Grinding wheels 254 mm across are changed through two openings in the front of a splash chamber, and each needs a removable cover that lets the operator see the wheel; 80 a year. The opening is 276 × 130 mm with 15 mm corners in 3 mm sheet, with an M4 thread 150 mm to either side of its centre, and a rubber gasket squeezed to 1.25 mm lies between sheet and cover. Round that centre there is room for 87 mm downward, where the chucks pass, 88 mm upward to the lid, and 160.5 mm toward a spray nozzle; a gate slides 2 mm behind the sheet, and inside a crown of 24 diamond teeth, 160 g in all, runs at 6000 rpm and 123 mm radius in water and slurry.

The cover must be clear and must not shatter. A tooth that breaks off weighs at most 160 / 24 = 6.7 g and flies at 628 × 0.123 = 77 m/s, which gives it 20 J. Polycarbonate is far tougher than acrylic against such a blow; whether 4 mm stops it is still to be tested.

At 320 × 154 mm the cover laps the opening by 22 mm at the sides, where two screws stand, and by 12 mm above and below for the gasket and eight more. It is routed from flat sheet, which needs no mould for 80 a year.

The two screws at the sides would hold it alone and make a wheel change quick, but they would not seal it. Even a soft cellular gasket pushes back with about 0.03 MPa, which on the two 12 mm strips above and below makes 0.72 N/mm. Between screws 300 mm apart the cover (E = 2300 MPa, I = 154 × 4³ / 12 = 821 mm⁴) would bow by 5 × 0.72 × 300⁴ / (384 × 2300 × 821) = 40 mm under that, so its long edges could not squeeze the gasket and slurry would seep out. The cover therefore has holes for eight more M4 screws, 45 and 135 mm to either side of the centre and 71 mm above and below it. The sheet's designer is asked for eight M4 threads at the same places round each opening, and the gasket's designer for eight 4.5 mm holes there and for soft cellular rubber, 1.5 mm thick when free. With screws 90 mm apart each half of the cover bows by at most 0.0069 × 0.36 × 90⁴ / (2300 × 411) = 0.17 mm, less than the squeeze of 0.25 mm. A wheel change takes longer, with ten screws to undo instead of two.

M4 × 10 screws would be too long: through 4 mm of cover, 1.25 mm of gasket and 3 mm of sheet they would stand out 1.7 mm behind, and the tolerances of their length, ±0.29 mm, and of the cover's thickness could use up the 0.3 mm that would be left to the gate. All ten screws are therefore M4 × 8, which reach 2.75 mm into the sheet's thread and do not stand out.

The part in CadQuery (millimetres):

```python
"""Hatch."""

import cadquery as cq

METRIC = {4: 4.5}
PANE = 4
HATCH = (320, 154, 15)
HATCH_HOLES = [(-150, 0), (150, 0)]  # for M4 x 8 screws; longer ones come near the gate
HATCH_HOLES += [(x, z) for x in (-135, -45, 45, 135) for z in (-71, 71)]  # press the long edges onto the gasket

width, height, radius = HATCH

result = (
    cq.Workplane("XZ")
    .rect(width, height)
    .extrude(PANE)
    .edges("|Y")
    .fillet(radius)
    # Clearance holes
    .faces(">Y")
    .workplane(origin=(0, 0, 0))
    .pushPoints(HATCH_HOLES)
    .hole(METRIC[4])
)
```
